- A cushion above and below the cell block in a drone's battery; both places are alike.
- The block is 81 x 171.6 mm in plan, weighs 4.2 kg and varies a little in height.
- The gap between the block and the flat plastic wall facing it is 3 mm.
- The pad must keep the cells from rattling at 3 g, when they press with 124 N.
- It must not spread past the edges of the block when squeezed.
- It is glued on both faces and stays dry.
- 24,000 a year.

A 3 mm gap with some spread in cell height calls for something soft that is always under pressure. I take foam sheet 4 mm thick, squeezed by a quarter, so it still presses when a block comes out slightly low.

The outline is 77 x 165.6 mm. That leaves 2 mm free along the sides and 3 mm at the ends for the foam to spread. Over this area the 124 N is only 124 / 12,750 mm² = 9.7 kPa.

Corners are rounded to 4 mm, which a steel-rule die bends easily and which peel less than sharp ones. With one flat outline and no holes, the pad can't be fitted the wrong way up.

The part in FreeCAD (millimetres):

```python
"""Cell pad."""

import FreeCAD as App
import Part
from FreeCAD import Vector

PACK_R = 4
CELLS = 13
CELL = (81, 13.2, 123)
CELL_FOAM = 4

CELL_PAD_SIZE = (CELL[0] - 4, CELLS * CELL[1] - 6)
w, h = CELL_PAD_SIZE
solid = Part.makeBox(w, h, CELL_FOAM, Vector(-w / 2, -h / 2, 0))
corners = [
    e for e in solid.Edges
    if e.BoundBox.ZLength > CELL_FOAM / 2
]
solid = solid.makeFillet(PACK_R, corners)

result = solid
Part.show(result)
```
